In a two-jaw claw gripper, the driven arm turns this one the opposite way through gear teeth, and this arm carries the second finger. From its axis, with x toward the finger and y outward, it takes a flanged ball bearing (7 mm outside, 8.1 mm flange on top) over a 15 mm thrust washer shimmed to suit, and two M3 finger screws at (26, -4) and (33, -4). The mating sector is 28 mm away: module 2.5, 11 teeth to the full circle, 20 degree pressure angle, tip radius 16.5 mm and root radius 10.8 mm, with 0.25 mm backlash wanted. Its direction swings from 189 to 259 degrees, counted from x toward y, and it has a tooth on the centre line at 224 degrees. A jam puts 84 N on a tooth and tilts the arm with 0.37 N m; 10,000 a year, used indoors.

One flat blank can be gear, lever and bearing housing at once, so the arm is stamped from 1.52 mm 6061-T6 with its teeth. With 84 N at the tip of one tooth and no help from the root fillet, the stress is about 160 MPa, against a yield of about 275.

Six teeth cover the 70 degrees of swing. They are placed so that a gap faces the partner's tooth at 224 degrees. Tips are rounded by 1.1 mm and roots by 1.2 mm, which suits punch and die.

The bearing seat is punched small and reamed to 6.99 mm for a light press fit, then masked, because an anodic layer would shrink the hole and tighten the press. A 0.3 mm lead-in on the flange side starts the bearing straight.

The arm is 17 mm wide and tapers on its outer side from 20 mm out. A 9.2 mm window saves about 0.3 g and still leaves 7.8 mm of width beside it. The inner edge has a small half-round notch.

The model, in CadQuery:

```python
"""Idler arm, modelled upside down: z = 0 is its upper face, on which the bearing's flange lies. x and y are as in the brief."""

import math
import cadquery as cq

SHEET = 1.52  # the stock gauge nearest to 1.5
SCREW_HOLE = 3.2
LEAD_IN = 0.3
AXIS_SPACING = 28
MODULE, WHEEL_TEETH, SECTOR_TEETH = 2.5, 11, 6
PRESSURE_ANGLE = 20
BACKLASH = 0.25  # the teeth run with the axes 0.3 nearer or further apart; the mountings of the two axes leave 0.2 in all
TIP_R, ROOT_R = 16.5, 10.8
TIP_ROUND, ROOT_ROUND = 1.1, 1.2
TOOTH_STEP = 360 / WHEEL_TEETH
DRIVE_FIRST_TOOTH = 126
IDLER_FIRST_TOOTH = DRIVE_FIRST_TOOTH - TOOTH_STEP / 2
ARM_WIDTH, ARM_LENGTH, ARM_KNEE = 17, 37.3, 20
ARM_NOTCH_X, ARM_NOTCH_R, ARM_NOTCH_DEPTH = 22.7, 2.3, 1.7
ARM_WINDOW, ARM_WINDOW_D = (18.4, 1.5), 9.2
FINGER_ROOT = (26, -4)
FINGER_SCREW_PITCH = 7
REAR_COLUMN = (0, 0)
CLAMP_HOLE = (FINGER_SCREW_PITCH, 0)
BEARING_D = 7
BEARING_SEAT = BEARING_D - 0.01  # N7, a light press up to the flange


def polar(radius, angle):
    return radius * math.cos(math.radians(angle)), radius * math.sin(math.radians(angle))


def half_tooth(radius):
    """Half the angle that an involute tooth spans at this radius."""
    base_r = MODULE * WHEEL_TEETH / 2 * math.cos(math.radians(PRESSURE_ANGLE))

    def involute(r):
        pressure = math.acos(min(base_r / r, 1))
        return math.degrees(math.tan(pressure) - pressure)

    pitch_r = AXIS_SPACING / 2
    return TOOTH_STEP / 4 - math.degrees(BACKLASH / 4 / pitch_r) + involute(pitch_r) - involute(radius)


def tooth_outline():
    """A tooth along +x, its tip corners rounded by arcs tangent to flank and tip."""
    radii = (13, AXIS_SPACING / 2, 15, 15.8, TIP_R)
    flank = cq.Edge.makeSpline([cq.Vector(*polar(r, -half_tooth(r))) for r in radii])
    tip_x = flank.endPoint().x

    # Where along the flank the tip's rounding begins
    low, high = 0.0, 1.0
    for _ in range(40):
        middle = (low + high) / 2
        if flank.positionAt(middle).x + TIP_ROUND * (1 - flank.tangentAt(middle).y) < tip_x:
            low = middle
        else:
            high = middle
    tangent = flank.tangentAt(low)
    flank = flank.trim(flank.paramAt(0), flank.paramAt(low))

    outward = cq.Vector(tangent.y, -tangent.x)
    center = flank.endPoint() - outward * TIP_ROUND
    arc_middle = center + (outward + cq.Vector(1, 0)).normalized() * TIP_ROUND
    arc_end = center + cq.Vector(TIP_ROUND, 0)

    root = cq.Vector(*polar(ROOT_R - 1, -half_tooth(ROOT_R)))
    side = [
        cq.Edge.makeLine(cq.Vector(0, 0), root),
        cq.Edge.makeLine(root, flank.startPoint()),
        flank,
        cq.Edge.makeThreePointArc(flank.endPoint(), arc_middle, arc_end),
    ]
    tip = cq.Edge.makeLine(arc_end, cq.Vector(arc_end.x, -arc_end.y))
    return cq.Wire.assembleEdges(side + [tip] + [edge.mirror("XZ") for edge in reversed(side)])


def gear_sector(first_tooth):
    """A hub with six round-tipped teeth of an 11-tooth wheel."""
    tooth = cq.Workplane(obj=cq.Solid.extrudeLinear(tooth_outline(), [], cq.Vector(0, 0, SHEET)))
    sector = cq.Workplane("XY").circle(ROOT_R).extrude(SHEET)
    for i in range(SECTOR_TEETH):
        sector = sector.union(tooth.rotate((0, 0, 0), (0, 0, 1), first_tooth + i * TOOTH_STEP))

    def is_root(edge):
        c = edge.Center()
        return abs(math.hypot(c.x, c.y) - ROOT_R) < 0.01 and c.x < ROOT_R - 0.01

    return sector.edges("|Z").filter(is_root).fillet(ROOT_ROUND)


def arm_blank(first_tooth):
    half = ARM_WIDTH / 2
    blank = (
        cq.Workplane("XY")
        .polyline([(0, -half), (ARM_LENGTH, -half), (ARM_LENGTH, -0.3), (ARM_KNEE, half), (0, half)])
        .close()
        .extrude(SHEET)
        .edges("|Z and >X")
        .fillet(2)
        .edges(cq.selectors.NearestToPointSelector((ARM_KNEE, half, SHEET / 2)))
        .fillet(1.5)
    )
    notch = (
        cq.Workplane("XY")
        .center(ARM_NOTCH_X, -half + ARM_NOTCH_DEPTH - ARM_NOTCH_R)
        .circle(ARM_NOTCH_R)
        .extrude(SHEET)
    )

    def is_side_corner(edge):
        c = edge.Center()
        return abs(abs(c.y) - half) < 0.01 and (
            0 < c.x < ROOT_R or c.y < 0 and abs(c.x - ARM_NOTCH_X) < ARM_NOTCH_R
        )

    blank = blank.union(gear_sector(first_tooth)).cut(notch)
    blank = blank.edges("|Z").filter(is_side_corner).fillet(0.8)

    window = cq.Workplane("XY").center(*ARM_WINDOW).circle(ARM_WINDOW_D / 2).extrude(SHEET)
    screw_holes = (
        cq.Workplane("XY")
        .center(*FINGER_ROOT)
        .pushPoints([REAR_COLUMN, CLAMP_HOLE])
        .circle(SCREW_HOLE / 2)
        .extrude(SHEET)
    )
    return blank.cut(window).cut(screw_holes)


# Seat of an F683 flanged ball bearing
seat = cq.Workplane("XY").circle(BEARING_SEAT / 2).extrude(SHEET)
arm = (
    arm_blank(IDLER_FIRST_TOOTH)
    .cut(seat)
    .edges(cq.selectors.NearestToPointSelector((0, 0, 0)))
    .chamfer(LEAD_IN)
)

result = arm
```
